A Wi-Fi video module in a toy quadcopter gives off 0.8 W and has no airflow of its own. It is bonded under the body's plastic roof, and this part goes between the two to widen the path for the heat.
- Datum: centre of the module; x to the nose, y left, mm.
- Module: 18 x 11, flat back.
- Roof: ABS, 1.05 thick, flat from x -9.9 to 9.5 and y -8.0 to 8.0.
- Cover: ABS, also 1.05 thick, snapped on over the roof. Above the flat it reaches y -7.5 to 7.5 ahead of x -0.3, narrows to y -4.9 to 4.9 at x -2.9, and stays so to the flat's tail end.
- A round boss, 3.2 across, stands down from the roof at (0.5, -7.3). It can serve to locate the part.
- Headroom is short: every tenth of thickness lowers the module toward the circuit board.
- Adhesive on both faces. No mechanical load.
- Needed: 200,000 a year.

Plastic conducts heat badly, and most of this heat has to cross both roof and cover, 2.1 mm of ABS. Of the module's own 198 mm², 190 lie under both and 8 under the roof alone. At 0.2 W/m K, 0.8 W drops about 41 K there. Spread over 282 mm², 232 under both and 50 under the roof alone, it drops about 25 K. Any air caught between roof and cover adds to both figures.

So I fill most of the flat roof with a sheet 18.6 x 15.6. Nearly pure aluminium conducts so well that 0.1 thick is enough to carry heat the few millimetres past the module's edge, and it costs almost no headroom.

One notch, 3.6 wide and 2.3 deep, fits round the boss with 0.2 to spare and locates the sheet while it is stuck down. Corners are rounded 0.5. The outline is flat and simple, so it is blanked from strip in one stroke.

The part in CadQuery (millimetres):

```python
"""Heat spreader. Aluminium foil between the Wi-Fi module and the roof, with thermal adhesive on both faces; a notch locates it on the roof's round boss"""

import cadquery as cq

BOARD_SCREWS = [(-5.2, 7.3), (6.8, -7.3)]
WIFI_X = 6.3
SPREADER, SPREADER_NOTCH, SPREADER_R = (18.6, 15.6, 0.1), (3.6, 2.3), 0.5

notch = (
    cq.Workplane("XY")
    .center(BOARD_SCREWS[1][0] - WIFI_X, -SPREADER[1] / 2)
    .rect(SPREADER_NOTCH[0], 2 * SPREADER_NOTCH[1])
    .extrude(SPREADER[2])
)

spreader = (
    cq.Workplane("XY")
    .rect(*SPREADER[:2])
    .extrude(SPREADER[2])
    .cut(notch)
    .edges("|Z")
    .fillet(SPREADER_R)
)

result = spreader
```
